In a 32 A outdoor plug, eight toothed jaws must close on an 11.8 mm lead so that a 100 N tug never reaches the terminals; this piece closes them and is tightened by hand. Take the end of the plug's grip as datum, positive toward the lead. The grip has an M42 x 1.5 outside thread from -13 to 0 mm, and behind it a plain neck 43 mm across. The jaws stand on a loose flange, 39 mm across and 2 mm thick, that rests on the datum. With the lead gripped, their heads lie on a cone of 25 degrees to the axis, 19.5 mm across at +10 mm and 17.1 mm at +12.5 mm. The plug is used in rain and with wet gloves, and 20,000 are made a year.

An inside cone, drawn down by a thread, closes all eight jaws evenly. It has the jaws' own 25 degrees, so each 1.5 mm turn moves every jaw in by 1.5 x tan 25° = 0.7 mm. A tug pulls the jaws further into the cone: 100 N gives about 100 / (8 x tan 25°) = 27 N per jaw, friction left out.

The cone runs from +8 to +15 mm, past the heads at both ends, and opens into a 14.8 mm mouth that clears the lead. It sits in a short inner collar, so the end wall stays 2.5 mm thick outside it. The collar's root is 3.9 mm thick, though, so a shallow sink can show on the end face round the mouth.

The thread overlaps the grip's by 10 mm, more than six turns. Below it a plain skirt covers the thread's start and clears the neck by 1.8 mm.

Outside, a hexagon 52.6 mm across flats at the foot, with well-rounded corners, and six ribs above give wet gloves a hold.

Polyamide is tough and slides well on the jaws. The nut is injection moulded on an unscrewing core.

CAD program (CadQuery, mm):

```python
"""Plug nut. z runs toward the lead; the datum, the end of the plug's grip, is at z = 131."""

from math import cos, radians, tan
import cadquery as cq

CABLE_D = 11.8
NUT_R, NUT_RING_R, NUT_FOOT, NUT_RING, NUT_BAND, NUT_TOP = 23.3, 27, 116, 121, 129, 147
NUT_THREAD = 42
PLUG_WALL = 2.5
JAW_HEAD = (141, 143.5)
NUT_CONE = 25
NUT_MOUTH = CABLE_D + 3


def level(z):
    return cq.Workplane("XY", origin=(0, 0, z))


def turned(*points):
    """A profile of (radius, z) revolved about z."""
    return cq.Workplane("XZ").polyline(points).close().revolve(360, (0, 0, 0), (0, 1, 0))


def post(d, root, tip, draft=0.0):
    """A round post along z, d across at the tip and wider toward the root."""
    h = abs(tip - root)
    return turned((0, root), (d / 2 + h * tan(radians(draft)), root), (d / 2, tip), (0, tip))


def hexagon(flat, r):
    """A hexagon with corners on the x axis, flat from centre to side, its corners rounded to radius r."""
    return cq.Sketch().regularPolygon(flat / cos(radians(30)), 6, angle=30).circle(r, mode="i").clean()


def on_cone(z):
    """The point of the nut's closing cone at this height."""
    return NUT_MOUTH / 2 + (NUT_TOP - 1 - z) * tan(radians(NUT_CONE)), z


nut = post(2 * NUT_R, NUT_BAND, NUT_TOP, 1).faces(">Z").edges().fillet(2)

rib = (
    cq.Workplane("XY")
    .sketch()
    .rect(2.8, 5)
    .vertices()
    .fillet(0.8)
    .finalize()
    .extrude(NUT_TOP - NUT_BAND - 2.5, taper=1)
    .val()
)
ribs = level(NUT_BAND).polarArray(NUT_R, 30, 360, 6).eachpoint(lambda loc: rib.moved(loc), True)
nut = nut.union(ribs)

nut = nut.union(
    level(NUT_RING)
    .placeSketch(hexagon(NUT_R + 1.5, NUT_R + 2.2))
    .extrude(NUT_BAND - NUT_RING, taper=0.5)
)
nut = nut.union(
    level(NUT_FOOT)
    .placeSketch(hexagon(NUT_RING_R - 0.7, NUT_RING_R))
    .extrude(NUT_RING - NUT_FOOT, taper=1)
)

nut = nut.cut(post(2 * NUT_R, NUT_FOOT, NUT_RING, 3))
nut = nut.cut(post(NUT_THREAD, NUT_RING, NUT_TOP - PLUG_WALL))

(r, low), roof = on_cone(JAW_HEAD[0] - 2), NUT_TOP - PLUG_WALL
nut = nut.union(post(2 * r + 2.4, roof, low, 1))
nut = nut.cut(
    turned((0, low), (r, low), on_cone(NUT_TOP - 1), (NUT_MOUTH / 2, NUT_TOP), (0, NUT_TOP))
)

result = nut
```
